This is the floor of a spraying drone's hub, used outdoors in wet mist: about 13 kg of tank, liquid, batteries and landing gear hang from it, pulling 220 N at full thrust, and 60 are needed a year. From the hub's axis, +y to the nose, eight arm supports stand every 45° from +x on M3 bolts 74 and 152 mm out, 14.5 mm to each side; panel tabs, 2 × 10 mm, stand 157 mm out midway between, 30 mm to each side; an M5 rod passes the centre. M3 screws enter from below, with no room for loose nuts, at (±118, ±48), (±30, 148), (±55, ±85.5) and (±55, ±103.5); M3 posts stand at ±(10, 10), (±142, ±48), (±128, ±78), (±163, 0) and 42 mm out, 22.5° either side of ±y; hoses pass 50 mm out on ±x and −y, leads at (±130, ±16) and (18, 122).

Everything mates on two parallel faces, so a flat laser-cut sheet does the job without tooling. I use 7075-T6, 1.5 mm thick, anodised against the spray.

An M3 thread in 1.5 mm has only three turns. The fourteen screws from below therefore get pressed-in clinch nuts, in 4.2 mm holes. Bolts and posts get 3.4 mm clearance holes.

The outline is an octagon, 326 mm across flats, with its corners toward the arms. Rounded at 30 mm, they reach 174 mm and leave 9 mm of metal outside the posts at 163 mm. The tab slots, 2.4 × 10.8 mm, keep a strip of nearly 5 mm to the flats.

Four 20 mm holes, 50 mm out, pass the three hoses and let water drain. Five 14 mm holes take grommets, since a bare laser-cut edge would chafe the leads.

The model, in CadQuery:

```python
"""Lower plate."""

import math
import cadquery as cq

M3_CLEAR = 3.4
M5_CLEAR = 5.5
ARMS = 8
ARM_PITCH = 360 / ARMS
PLATE_T = 1.5
LOWER_FLAT = 163
HUB_CORNER = 30
ROOT_X = (74, 152)
HOSE_HOLE_X, HOSE_HOLE_D = 50, 20  # four holes for the hoses, which also drain the hub
FLOOR_HOLE_D, NOSE_HOLE = 14, (18, 122)  # grommets in the closed floor; pump leads and aerials pass the one at the nose
PANEL_FLAT = 154
TAB_Y, TAB_W, TAB_T, TAB_X, TAB_PLAY = 30, 10, 2, 3, 0.4
CLINCH_HOLE = 4.2
ARM_D = 22
BOLT_OUT = 3.5
ARM_BOLT_Y = ARM_D / 2 + BOLT_OUT
HOOP_Y = 94.5
HANGER_X = 55
HANGER_BOLT_Y = 9
STRAP_Y = 48
STRAP_BOLT_X = 118
BRACKET_BOLT = (30, 148)
MANIFOLD_BOLT = 10
POWER_POSTS = [(42 * math.cos(math.radians(a)), 42 * math.sin(math.radians(a))) for a in (67.5, 112.5, 247.5, 292.5)]
BUS_PAD = (130, 16)
BUS_POSTS = [(142, 48), (142, -48), (128, 78), (128, -78), (163, 0)]
SIDES = (-1, 1)


def at(place, x=0, y=0, z=0):
    """A point of a local frame, in the product's."""
    return (place * cq.Location((x, y, z))).toTuple()[0]


SECTOR = [cq.Location((0, 0, 0), (0, 0, 1), k * ARM_PITCH) for k in range(ARMS)]


def hub_outline(flat):
    """What both hub plates share: the octagon, the clamp bolts and the panels' slots."""
    arm_bolts = [at(a, x, s * ARM_BOLT_Y)[:2] for a in SECTOR for x in ROOT_X for s in SIDES]
    outline = (
        cq.Workplane("XY")
        .polygon(ARMS, 2 * flat / math.cos(math.pi / ARMS))
        .extrude(PLATE_T)
        .edges("|Z")
        .fillet(HUB_CORNER)
        .faces(">Z")
        .workplane(origin=(0, 0, 0))
        .pushPoints(arm_bolts)
        .hole(M3_CLEAR)
    )
    slots = (
        cq.Workplane("XY")
        .pushPoints([(PANEL_FLAT + TAB_X, s * TAB_Y) for s in SIDES])
        .rect(TAB_T + TAB_PLAY, TAB_W + 2 * TAB_PLAY)
        .extrude(PLATE_T)
        .edges("|Z")
        .fillet(TAB_PLAY)
    )
    for k in range(ARMS):
        outline = outline.cut(slots.rotate((0, 0, 0), (0, 0, 1), (k + 0.5) * ARM_PITCH))
    return outline


STRAP_BOLTS = [(sx * STRAP_BOLT_X, sy * STRAP_Y) for sy in SIDES for sx in SIDES] + [(s * BRACKET_BOLT[0], BRACKET_BOLT[1]) for s in SIDES]
HANGER_BOLTS = [(sx * HANGER_X, sy * HOOP_Y + s * HANGER_BOLT_Y) for sy in SIDES for sx in SIDES for s in SIDES]
CLINCHES = STRAP_BOLTS + HANGER_BOLTS
MANIFOLD_BOLTS = [(s * MANIFOLD_BOLT, s * MANIFOLD_BOLT) for s in SIDES]
BUS_BOLTS = [(f * x, f * y) for f in SIDES for x, y in BUS_POSTS]
FLOOR_HOLES = [(f * BUS_PAD[0], s * BUS_PAD[1]) for f in SIDES for s in SIDES] + [NOSE_HOLE]

plate = (
    hub_outline(LOWER_FLAT)
    .faces(">Z")
    .workplane(origin=(0, 0, 0))
    .pushPoints([(0, 0)])
    .hole(M5_CLEAR)
    .pushPoints([(HOSE_HOLE_X, 0), (0, HOSE_HOLE_X), (-HOSE_HOLE_X, 0), (0, -HOSE_HOLE_X)])
    .hole(HOSE_HOLE_D)
    .pushPoints(FLOOR_HOLES)
    .hole(FLOOR_HOLE_D)
    .pushPoints(MANIFOLD_BOLTS + BUS_BOLTS + POWER_POSTS)
    .hole(M3_CLEAR)
    .pushPoints(CLINCHES)
    .hole(CLINCH_HOLE)
)

result = plate
```
